The front bearing of a motor must stay seated when someone pushes the shaft inward. This piece holds its outer ring. Datum: the exposed bearing face; positions run away from the bearing.

- Bearing: 47 mm outside. Its seal reaches 39.8 mm diameter, and its inner ring turns at up to 5000 rpm.
- A 27 mm shaft collar rotates through the middle.
- Hub face: 0.1 mm behind the datum, machined to 79 mm diameter. Three M4 threads, 7.5 mm deep, lie on a 66 mm circle.
- Laced windings begin at 7.7 mm, over the screw positions.
- A spring pushes the bearing away from this piece with 120 N in normal running.
- Inside a sealed motor; 2,000 a year.

Only the stationary outer ring may be touched. A flat washer with a 41 mm bore clears the 39.8 mm seal and overlaps the ring's rim by 3 mm, less the bearing's edge radius. The shaft collar has 7 mm of clearance all round.

The piece is laser cut from 4 mm S355 and zinc plated; a flat outline needs no forming tool. It is 77 mm across, inside the 79 mm hub face, with three 4.5 mm holes on the 66 mm circle.

Tightening the screws must press the plate on the ring before it meets the hub. With the hub only 0.1 mm lower than a bearing of nominal width, a narrow bearing escapes this: its width may be up to 0.12 mm under nominal, which puts it 0.02 mm below the hub and leaves it loose by that much. The designer of the front shield, which carries the hub, is therefore asked to cut the hub face 0.05 mm deeper, 0.15 mm below the nominal bearing face; that leaves 0.03 mm for the tolerance of the cut. The flat plate suits the deeper hub as it is. M4 × 10 button screws then leave 5.85 mm in the threads. Their heads are 2.2 mm high, so plate and heads end at 6.2 mm, 1.5 mm short of the lacing.

The part in build123d (millimetres):

```python
"""Bearing retainer."""

from math import cos, radians, sin
from build123d import *

TIE_HOLE = 6.6
RETAINER_D = 77
RETAINER_BORE = 41
RETAINER_T = 4
RETAINER_CIRCLE = 66
CLEARANCE = {3: 3.4, 4: 4.5, 6: TIE_HOLE}


def polar(radius, angle):
    return radius * cos(radians(angle)), radius * sin(radians(angle))


def circle_of(diameter, count, start=0):
    return [polar(diameter / 2, start + k * 360 / count) for k in range(count)]


RETAINER_SCREWS = circle_of(RETAINER_CIRCLE, 3)
outside = RETAINER_D
bore = RETAINER_BORE
thickness = RETAINER_T
holes = RETAINER_SCREWS
hole = CLEARANCE[4]

with BuildPart() as plate:
    with BuildSketch():
        Circle(outside / 2)
        if bore:
            Circle(bore / 2, mode=Mode.SUBTRACT)
        with Locations(*holes):
            Circle(hole / 2, mode=Mode.SUBTRACT)
    extrude(amount=thickness)

result = plate.part
```
